A robot's spring balancer rocks between two cast lugs on a pair of pins, one from each side. Design the pin; 3,000 are needed a year.

Distances inward from the lug's outer face, in mm:
- Lug: reamed bore 40, from 0 to 38. Four M6 threads on a 76 circle, at 45°, in a machined seat 106 across.
- Balancer: seal 40 × 55 × 5 at 42 to 47, then a needle bearing without inner ring, 20 wide, at 47 to 67.
- A bronze thrust washer lies at 67 to 68.5. The pin's end locates the balancer sideways through it, with 0.3 to 0.5 of play.
- The bearing must be greased from outside, with the balancer in place.

Load: up to 13 kN across each pin, while the balancer rocks 21° each way. Dust and oil mist.

The needles run directly on the pin, so its surface must be as hard as a bearing race. I turn it from 16MnCr5, case-harden the shank and grind it to 39.98 mm, which also slides into the reamed lug.

The load acts in the middle of the bearing, 19 mm from the lug's inner face: 13,000 × 19 = 247 N m. On a 40 mm shank with a 6 mm hole that gives 39 MPa.

The shank is 66.6 mm long and so ends 0.4 mm short of the washer, within the play asked for.

A head 104 mm across and 10 mm thick lies on the lug's seat and takes the four M6 screws, their heads sunk 6.5 mm. They keep the pin from turning and from walking out.

A 6 mm hole runs along the axis from an M6 nipple in the head to the pin's end. Grease comes out at the washer and works back through the needles toward the seal.

The part in build123d (millimetres):

```python
"""Trunnion pin."""

import math
from collections import namedtuple
from build123d import *

DRAFT = 1.5
LEAD_IN = 0.8
FLOAT = 0.02
BACKLASH = 0.04
PITCH = {3: 0.5, 4: 0.7, 5: 0.8, 6: 1, 8: 1.25, 10: 1.5, 12: 1.75, 16: 2, 20: 2.5, 33: 2}
CLEAR = {3: 3.4, 4: 4.5, 5: 5.5, 6: 6.6, 8: 9, 10: 11, 12: 13.5, 16: 17.5, 20: 22}
Key = namedtuple("Key", "wide high long seat way turns")
KEYS = {20: Key(6, 6, 14, 3.5, 2.8, (0, 180)), 35: Key(10, 6, 18, 3.7, 2.4, (0,)), 49: Key(14, 6, 20, 4, 2.1, (0,))}
KEY_TIGHT = 0.02  # seats P9
NEEDLE_BORE = 40
NEEDLE_WIDE = 20
PIVOT_SEAL = (NEEDLE_BORE, 55, 5)
Holes = namedtuple("Holes", "plane spots d depth kind", defaults=["drill"])
Turned = namedtuple("Turned", "start outside bore gears", defaults=[(), ()])


def level(z, x=0, y=0):
    """Plan view: spots are (x, y), the normal points up."""
    return Plane((x, y, z), (1, 0, 0), (0, 0, 1))


def polar(r, angle, x=0, y=0):
    return x + r * math.cos(math.radians(angle)), y + r * math.sin(math.radians(angle))


def evenly(count):
    return [(k + 0.5) * 360 / count for k in range(count)]


def circle_of(d, angles):
    return [polar(d / 2, angle) for angle in angles]


def oblong(u0, u1, v0, v1):
    return [(u0, v0), (u1, v0), (u1, v1), (u0, v1)]


CENTRE = [(0, 0)]
LUG_RIGHT = -18
CAN_Y = 188
LUG_GAP = 168
RAW_GAP = 4  # between a moving piece and a face that stays as cast
CAN_BOSS = LUG_GAP - RAW_GAP
PIN_HEAD = 10
PIN_SCREWS = circle_of(76, evenly(4))
PIVOT_WASHER, PIVOT_PLAY = (32, 54, 1.5), 0.4  # the can's side thrust goes through a washer into the end of each pin
PIVOT_FLOOR = CAN_BOSS - PIVOT_SEAL[2] - NEEDLE_WIDE - PIVOT_WASHER[2]
TRUNNION = Turned(-PIN_HEAD, [(104, 0), (NEEDLE_BORE - FLOAT, CAN_Y - LUG_RIGHT - PIVOT_FLOOR - PIVOT_WASHER[2] - PIVOT_PLAY)])


def outline(corners, r=0):
    """A polygon with round corners; a third number on a corner is its own radius."""
    with BuildSketch() as sketch:
        with BuildLine():
            turn = sum(a[0] * b[1] - a[1] * b[0] for a, b in zip(corners, [*corners[1:], corners[0]]))
            Polyline(*[corner[:2] for corner in (corners if turn > 0 else corners[::-1])], close=True)
        make_face()
        for corner in corners:
            if radius := corner[2] if len(corner) > 2 else r:
                fillet(sketch.vertices().sort_by_distance((*corner[:2], 0))[0], radius)
    return sketch.sketch


def slab(plane, corners, r, height, slope=DRAFT, edge=0, inset=0):
    """An outline, or a sketch, drawn out from a plane with draft, its far edge rounded."""
    with BuildPart() as part:
        with BuildSketch(plane):
            add(corners if isinstance(corners, Sketch) else outline(corners, r))
            if inset:
                offset(amount=-inset)
        extrude(amount=abs(height), dir=plane.z_dir * math.copysign(1, height))
        if slope:
            walls = [face for face in part.faces() if abs(face.normal_at().dot(plane.z_dir)) < 0.01]
            draft(walls, plane if height > 0 else -plane, slope)
        if edge:
            fillet(part.faces().sort_by(Axis(plane.origin, plane.z_dir * height))[-1].edges(), edge)
    return part.part


def spun(plane, profile):
    """A profile of (radius, height, corner radius) turned about a plane's normal."""
    with BuildPart() as part:
        with BuildSketch(Plane(plane.origin, plane.x_dir, -plane.y_dir)):
            add(outline(profile))
        revolve(axis=Axis(plane.origin, plane.z_dir))
    return part.part


def rod(plane, d, start, stop):
    return spun(plane, oblong(0, d / 2, start, stop))


def ring(inside, outside, start, stop):
    return spun(Plane.XY, oblong(inside / 2, outside / 2, start, stop))


def drilled(*rows):
    """The rooms of rows of holes; a tap drill goes three pitches past its thread."""
    rooms = []
    for row in rows:
        r = row.d / 2
        profile = [(0, 0), (r, 0), (r, row.depth), (0, row.depth)]
        if row.kind == "tap":
            core, floor = r - PITCH[row.d] / 2, row.depth + math.copysign(3 * PITCH[row.d], row.depth)
            profile[3:] = [(core, row.depth), (core, floor), (0, floor)]
        hole = spun(Plane.XY, profile)
        rooms += [row.plane.location * Pos(*spot) * hole for spot in row.spots]
    return rooms


def contour(start, steps, way=1):
    """(radius, z) along a stepped shaft (way 1) or bore (way -1), every outer corner chamfered."""
    points, low = [], start
    for k, (d, high) in enumerate(steps):
        r = d / 2
        drops = [way * (r - steps[n][0] / 2) if 0 <= n < len(steps) else 2 * LEAD_IN for n in (k - 1, k + 1)]
        a, b = (min(LEAD_IN, max(drop, 0) / 2) if r else 0 for drop in drops)
        points += [(r - way * a, low), (r, low + a)] if a else [(r, low)]
        points += [(r, high - b), (r - way * b, high)] if b else [(r, high)]
        low = high
    return points


def whole_bore(sizes):
    stop = sizes.outside[-1][1]
    return list(sizes.bore) if sizes.bore and sizes.bore[-1][1] == stop else [*sizes.bore, (0, stop)]


def half_tooth(module, teeth, r):
    """Half the angle, in degrees, of a 20 degree involute tooth at radius r."""
    pressure = math.radians(20)
    there = math.acos(min(1, module * teeth / 2 * math.cos(pressure) / r))
    return math.degrees((math.pi / 2 - BACKLASH / module) / teeth + math.tan(pressure) - pressure - math.tan(there) + there)


def gear_outline(module, teeth):
    """A spur gear with a tooth on +x."""
    pitch = module * teeth / 2
    root, tip = pitch - 1.25 * module, pitch + module + 0.1
    foot = max(root, pitch * math.cos(math.radians(20)))
    flank = [(r, half_tooth(module, teeth, r)) for r in (foot, (foot + tip) / 2, tip)]
    edges = []
    for k in range(teeth):
        turn = 360 * k / teeth
        rise, fall = ([polar(r, turn + way * half) for r, half in flank] for way in (-1, 1))
        before, after, following = (polar(root, turn + angle) for angle in (-flank[0][1], flank[0][1], 360 / teeth - flank[0][1]))
        edges += [Edge.make_three_point_arc(*rise), Edge.make_line(rise[2], fall[2]), Edge.make_three_point_arc(*fall[::-1]), Edge.make_line(after, following)]
        if foot > root:
            edges += [Edge.make_line(before, rise[0]), Edge.make_line(fall[0], after)]
    return Face(Wire(edges))


def key_floors(d, z):
    """The floors of the key seats at one place of a shaft."""
    return [Plane(Rot(0, 0, turn) * Plane((d / 2 - KEYS[d].seat, 0, z), (0, 0, 1), (1, 0, 0)).location) for turn in KEYS[d].turns]


def key_seats(d, z):
    half = (KEYS[d].wide - KEY_TIGHT) / 2
    end = KEYS[d].long / 2 + half
    return [slab(floor, oblong(-end, end, -half, half), half - 0.05, KEYS[d].high, 0) for floor in key_floors(d, z)]


def keyway_room(way):
    return slab(level(way.start), oblong(-way.high * way.both, way.high, -way.wide / 2, way.wide / 2), 0, way.stop - way.start, 0)


PIN_HOLES = [Holes(level(-PIN_HEAD), PIN_SCREWS, CLEAR[6], PIN_HEAD), Holes(level(6.5 - PIN_HEAD), PIN_SCREWS, 11, -6.5, "spot"), Holes(level(-PIN_HEAD), CENTRE, 6, 9, "tap")]
TRUNNION_WAYS = [Holes(level(TRUNNION.outside[-1][1]), CENTRE, 6, 1 - TRUNNION.outside[-1][1])]  # from the nipple to the needles
sizes = TRUNNION
keyway = None
relief = None
keys = ()
clips = ()
holes = PIN_HOLES + TRUNNION_WAYS

with BuildPart() as part:
    with BuildSketch(Plane.XZ):
        add(outline(contour(sizes.start, sizes.outside) + contour(sizes.start, whole_bore(sizes), -1)[::-1]))
    revolve(axis=Axis.Z)
    for gear in sizes.gears:
        with BuildSketch(level(gear.start)):
            Circle(gear.module * (gear.teeth / 2 + 2))
            add(gear_outline(gear.module, gear.teeth), mode=Mode.SUBTRACT)
        extrude(amount=gear.stop - gear.start, mode=Mode.SUBTRACT)
    if keyway:
        add(keyway_room(keyway), mode=Mode.SUBTRACT)
    if relief:
        add(rod(Plane.XY, *relief), mode=Mode.SUBTRACT)
    if keys or holes:
        add([*(seat for key in keys for seat in key_seats(*key)), *(ring(d, d + 4, *ends) for d, *ends in clips), *drilled(*holes)], mode=Mode.SUBTRACT)

result = part.part
```
